In a fused 250 A box the neutral has no fuse. Something solid has to carry it from the isolator's strap to the outgoing cable, without getting warmer than the phases: stay under 3 A/mm².

Work from the middle of its plastic base, which is 206 long and 60 wide. M10 bolts stand up at 87.5 each side, their heads in pockets in the base's top. The bar rests on two pads, each from 65 to 101 out and 30 wide, and these accept 4.2 mm tapping screws, one each side, in pilot holes 68.5 out. On the left bolt lies a straight copper strap whose underside is 4.76 above the pads; on the right bolt goes a cable lug up to 30 wide. Fitters tighten both nuts with a spanner. The hall is at 35 °C, and the box isn't vented. Annual need: 2,000.

A plain flat bar does this. The strap's level fixes it at 4.76 mm thick, so the width is what I can choose. At 30 mm it matches the pads and gives the lug its full width to sit on. The current density is 250/143 = 1.75 A/mm² in the plain bar. Beside an 11 mm bolt hole it is at most 2.8, still under the limit.

The bar is 205 mm long, which leaves 15 mm beyond each bolt. Two 4.5 mm holes at 68.5 mm from the middle take tapping screws, so the bar is held before the nuts go on and can't turn with the spanner.

ETP copper conducts best for its price, and tin keeps the bolted faces from oxidising. With 2,000 a year and only four round holes, I laser-cut it and save a die.

CAD program (CadQuery, mm):

```python
"""Neutral bar. Its top face is z = 0, so the base's pads lie at z = -4.76."""

import cadquery as cq

BAR_T = 4.76
CLEAR_4 = 4.5
CLIP_L = 24
FIX = 16.5
PAD_W = 30
NH1_GAP = 80
NH1_STUDS = 175
FUSE_CLIP = (NH1_GAP + CLIP_L) / 2

result = (
    cq.Workplane("XY")
    .rect(NH1_STUDS + PAD_W, PAD_W)
    .extrude(-BAR_T)
    .edges("|Z")
    .fillet(3)
    .faces(">Z")
    .workplane(origin=(0, 0, 0))
    .pushPoints([(-FUSE_CLIP - FIX, 0), (FUSE_CLIP + FIX, 0)])
    .hole(CLEAR_4)
    .faces(">Z")
    .workplane(origin=(0, 0, 0))
    .pushPoints([(-NH1_STUDS / 2, 0), (NH1_STUDS / 2, 0)])
    .hole(11)
)
```
